This piece bolts a 2.7 kg servo motor to its machine and holds the front bearing. y runs rearward from the mounting face along the shaft; x is sideways, z up.

- Machine: 70 mm square face, pilot 60 j6 x 2.5, four M5 on an 82 circle at 45°, or on 75 on older frames; heads 8.5 across, behind the plate.
- Bearing 17 x 40 x 12, y 12 to 24, fixed both ways: 840 N radial, 212 N axial. Circlip DIN 472 in front. The outer ring must not creep.
- Shaft collar 21.5 across, y 24 to 27.
- Housing: joint at y 27, bore 62 H7, M4 threads at (x 28.9, z 20.2) and its three quarter turns; dowel 3 mm at (18, 29.2), standing out 3. The joint must be tight to IP54.
- The winding's end insulator begins at y 35.
- M4 earth stud on top, at y 6.
- 6,000 pieces a year.

A356 is cast in a gravity die, because an 8.5 plate would tend to be porous from a pressure die. The mounting face, pilot and bearing seat are turned in one chucking, so the shaft runs true to the machine.

The bearing is bonded into a 40.02 seat, between a shoulder at y 24 and the circlip groove. Round it stands a hub on four ribs. The top rib is wider, because one as thin as the others would leave only about 0.5 beside the earth stud's hole.

The slots reach from the 82 circle in to about 75. They lean 12° away from the housing screws, which leaves 0.9 beside each counterbore; straight slots would leave 0.25. Flutes 9 wide take the M5 heads. On the 75 circle the lean puts all four slots 0.7 to the same side of the bolts, so there the motor sits turned by about 1° on its pilot.

The M4 heads sink 0.4 below the face. The spigot carries a 1.5 O-ring in a gap of 1.2, squeezed by a fifth.

The part in CadQuery (millimetres):

```python
"""Front flange."""

import math
import cadquery as cq

FLANGE = 70
PLATE_T, PLATE_R, PLATE_EDGE = 8.5, 3, 0.4
PILOT_D, PILOT_H = 60, 2.5
DISH_D, DISH_FLOOR_D, DISH_DEPTH = 53, 50, 2
BOLT_CIRCLE, SLOT_W = 82, 5.5
SLOT_IN, SLOT_OUT, SLOT_LEAN = 3.5, 1, 12  # each slot runs in to a circle of 75, and leans away from the housing screw beside it
FLUTE_D, FLUTE_ASIDE, FLUTE_FLARE, FLUTE_L = 9, 0.2, 35, 10  # room behind each slot for an M5 head (ISO 4762) on the circle of 75
LEAD = 0.5  # lead-in chamfer of pilot, bearing seat and spigot
DRAFT_IN = 2
RIDGE_R = 10
FLANK_X, FLANK_Z, LOBE_R = 32, 23.5, 1
RELIEF, RELIEF_R = 23.9, 3
SEAM_Y = 27
LOBE = (28.9, 20.2)  # the housing screws stand in from the drafted cast skin of the flange
SCREW_SPOTS = [(LOBE[0], LOBE[1]), (-LOBE[1], LOBE[0]), (-LOBE[0], -LOBE[1]), (LOBE[1], -LOBE[0])]
DOWEL_SPOT = (18, 29.2)
DOWEL_HOLE = 3.2
DOWEL_ROOM = 4
FLANGE_DRAFT = 1
PITCH = {3: 0.5, 4: 0.7}
FLANGE_CLEAR, COUNTERBORE_D, COUNTERBORE_H = 4.3, 7.5, 4.4
M4_THREAD, M4_DRILL = 9, 10.5  # blind holes: length of thread, depth of drill
STUD_Y = 6
STUD_SEAT_Z = 34.6
STUD_SEAT_D = 10
FRONT_BEARING, FRONT_BEARING_Y = (17, 40, 12, 24.4), 12
FRONT_SEAT_D = FRONT_BEARING[1] + 0.02  # the outer ring is bonded in, against its shoulder
BORE_CLIP_GROOVE = 42.5
BORE_CLIP_SLOT = 1.85
BORE_D = 62
SPIGOT_D, SPIGOT_L, SPIGOT_BORE = BORE_D - 0.03, 6, 55
GROOVE_D = 59.6
GROOVE_W = 2
GROOVE_AT = 2
LIP_D, HUB_D, POCKET_D, POCKET_Y = 34, 46, 55.4, 6
RIB_W, STUD_RIB_W, POCKET_R = 3, 8, 1.5


def tan(degrees):
    return math.tan(math.radians(degrees))


def turned(point, degrees):
    """A point (x, y, ...) turned about the origin; a corner radius after it stays."""
    c, s = math.cos(math.radians(degrees)), math.sin(math.radians(degrees))
    return (point[0] * c - point[1] * s, point[0] * s + point[1] * c, *point[2:])


def bend(before, corner, after, radius):
    """Start, middle and end of the arc that rounds a corner."""
    at = cq.Vector(*corner)
    back, on = (cq.Vector(*before) - at).normalized(), (cq.Vector(*after) - at).normalized()
    half = back.getAngle(on) / 2
    reach = radius / math.tan(half)
    points = at + back * reach, at + (back + on).normalized() * (radius / math.sin(half) - radius), at + on * reach
    return [(p.x, p.y) for p in points]


def outline(plane, corners):
    """A closed wire on a workplane from corners (x, y) or (x, y, radius), counter-clockwise."""
    radii = [corner[2] if len(corner) > 2 else 0 for corner in corners]
    bends = [bend(before[:2], corner[:2], after[:2], radius)
             for before, corner, after, radius in zip(corners[-1:] + corners[:-1], corners, corners[1:] + corners[:1], radii)]
    wire = plane.moveTo(*bends[-1][2])
    for (start, middle, end), radius in zip(bends, radii):
        wire = wire.lineTo(*start)
        if radius:
            wire = wire.threePointArc(middle, end)
    return wire.close()


def about_shaft(profile):
    """A solid of revolution about y, from points (diameter, y)."""
    return cq.Workplane("XY").polyline([(d / 2, y) for d, y in profile]).close().revolve(360, (0, 0, 0), (0, 1, 0))


def blind_hole(diameter, depth, tap_depth=0):
    """A drilled hole from z = 0 downward, with the drill's point; a thread is drawn at its major diameter."""
    drill = diameter - PITCH[diameter] if tap_depth else diameter
    thread = [(diameter / 2, 0), (diameter / 2, -tap_depth), (drill / 2, -tap_depth)] if tap_depth else [(drill / 2, 0)]
    profile = [(0, 0), *thread, (drill / 2, -depth), (0, -depth - drill / 2 * tan(20))]
    return cq.Workplane("XZ").polyline(profile).close().revolve(360, (0, 0, 0), (0, 1, 0))


QUARTER = [(FLANGE / 2, 0, RIDGE_R), (FLANK_X, FLANK_Z, LOBE_R), (RELIEF, RELIEF, RELIEF_R), (FLANK_Z, FLANK_X, LOBE_R)]
BARREL = [turned(p, 90 * k) for k in range(4) for p in QUARTER]
PLATE = [turned((FLANGE / 2, FLANGE / 2, PLATE_R), 90 * k) for k in range(4)]


def in_slot(along, aside, corner):
    """A point by the mounting slot in that corner of the flange: outward along the slot from the circle of 82, and away from the housing screw."""
    out, over = turned((along, aside), -SLOT_LEAN)
    return turned((BOLT_CIRCLE / 2 + out, over), 45 + 90 * corner)


def flute_outline(corner):
    """A rounded V behind a mounting slot: one wall runs beside the housing screw, the other flares."""
    radius = FLUTE_D / 2
    reach = radius / tan(FLUTE_FLARE / 2)
    walls = [turned((reach + FLUTE_L, 0), angle) for angle in (0, FLUTE_FLARE)]
    apex = (-SLOT_IN - reach, FLUTE_ASIDE - radius)
    return [(*in_slot(*apex, corner), radius), *[in_slot(apex[0] + u, apex[1] + v, corner) for u, v in walls]]


def spigot_profile(y):
    """Outside of a spigot with its O-ring groove, from the joint face at y to its tip."""
    steps = [(SPIGOT_D, 0), (SPIGOT_D, GROOVE_AT), (GROOVE_D, GROOVE_AT), (GROOVE_D, GROOVE_AT + GROOVE_W), (SPIGOT_D, GROOVE_AT + GROOVE_W),
             (SPIGOT_D, SPIGOT_L - LEAD), (SPIGOT_D - 2 * LEAD, SPIGOT_L)]
    return [(d, y + along) for d, along in steps]


def flange_body():
    plate = outline(cq.Workplane("ZX"), PLATE).extrude(PLATE_T, taper=FLANGE_DRAFT)
    barrel = outline(cq.Workplane("ZX"), BARREL).extrude(SEAM_Y, taper=FLANGE_DRAFT)
    return plate.union(barrel)


def flange_pockets():
    """The cored room round the bearing hub, between its ribs."""
    tip, depth = SEAM_Y + SPIGOT_L + 1, SEAM_Y - POCKET_Y
    lean = tan(DRAFT_IN)
    room = about_shaft([(HUB_D + 2 * depth * lean, POCKET_Y), (POCKET_D - 2 * depth * lean, POCKET_Y), (POCKET_D, SEAM_Y), (HUB_D, SEAM_Y)])
    for angle, wide in ((0, STUD_RIB_W), (90, RIB_W), (180, RIB_W), (270, RIB_W)):
        rib = (
            cq.Workplane("ZX", origin=(0, POCKET_Y, 0))
            .center((15 + FLANGE / 2) / 2, 0)
            .rect(FLANGE / 2 - 15, wide + 2 * depth * lean)
            .extrude(depth, taper=DRAFT_IN)
        )
        room = room.cut(rib.rotate((0, 0, 0), (0, 1, 0), angle))
    room = room.edges("not >Y").fillet(POCKET_R)
    return room.union(about_shaft([(0, SEAM_Y), (SPIGOT_BORE + 1, SEAM_Y), (SPIGOT_BORE + 1 + 2 * (tip - SEAM_Y) * lean, tip), (0, tip)]))


seat, shoulder = FRONT_SEAT_D, FRONT_BEARING_Y + FRONT_BEARING[2]
floor, groove = DISH_DEPTH - PILOT_H, FRONT_BEARING_Y - BORE_CLIP_SLOT
flange = (
    flange_body()
    .faces("<Y").edges().chamfer(PLATE_EDGE)
    .union(about_shaft([(0, -PILOT_H), (PILOT_D - 2 * LEAD, -PILOT_H), (PILOT_D, LEAD - PILOT_H), (PILOT_D, 0), (0, 0)]))
    .union(about_shaft([(0, SEAM_Y), *spigot_profile(SEAM_Y), (0, SEAM_Y + SPIGOT_L)]))
    .cut(flange_pockets())
    .cut(about_shaft([(0, -PILOT_H), (DISH_D, -PILOT_H), (DISH_FLOOR_D, floor), (seat + 2 * LEAD, floor), (seat, floor + LEAD), (seat, groove),
                      (BORE_CLIP_GROOVE, groove), (BORE_CLIP_GROOVE, FRONT_BEARING_Y), (seat, FRONT_BEARING_Y), (seat, shoulder),
                      (LIP_D, shoulder), (LIP_D, SEAM_Y), (0, SEAM_Y)]))
)

for corner in range(4):
    slot = (
        cq.Workplane("XZ")
        .pushPoints([in_slot((SLOT_OUT - SLOT_IN) / 2, 0, corner)])
        .slot2D(SLOT_IN + SLOT_OUT + SLOT_W, SLOT_W, 45 + 90 * corner - SLOT_LEAN)
        .extrude(-PLATE_T)
    )
    flute = outline(cq.Workplane("XZ", origin=(0, SEAM_Y, 0)), flute_outline(corner)).extrude(SEAM_Y - PLATE_T)
    flange = flange.cut(slot).cut(flute)

flange = (
    flange.copyWorkplane(cq.Workplane("XZ"))
    .pushPoints(SCREW_SPOTS)
    .cboreHole(FLANGE_CLEAR, COUNTERBORE_D, COUNTERBORE_H, SEAM_Y)
)

dowel_hole = blind_hole(DOWEL_HOLE, DOWEL_ROOM).rotate((0, 0, 0), (1, 0, 0), -90).translate((DOWEL_SPOT[0], SEAM_Y, DOWEL_SPOT[1]))
stud_seat = cq.Workplane("XY", origin=(0, STUD_Y, STUD_SEAT_Z)).circle(STUD_SEAT_D / 2).extrude(1)
stud_hole = blind_hole(4, M4_DRILL, M4_THREAD).translate((0, STUD_Y, STUD_SEAT_Z))

result = flange.cut(dowel_hole).cut(stud_seat).cut(stud_hole)
```
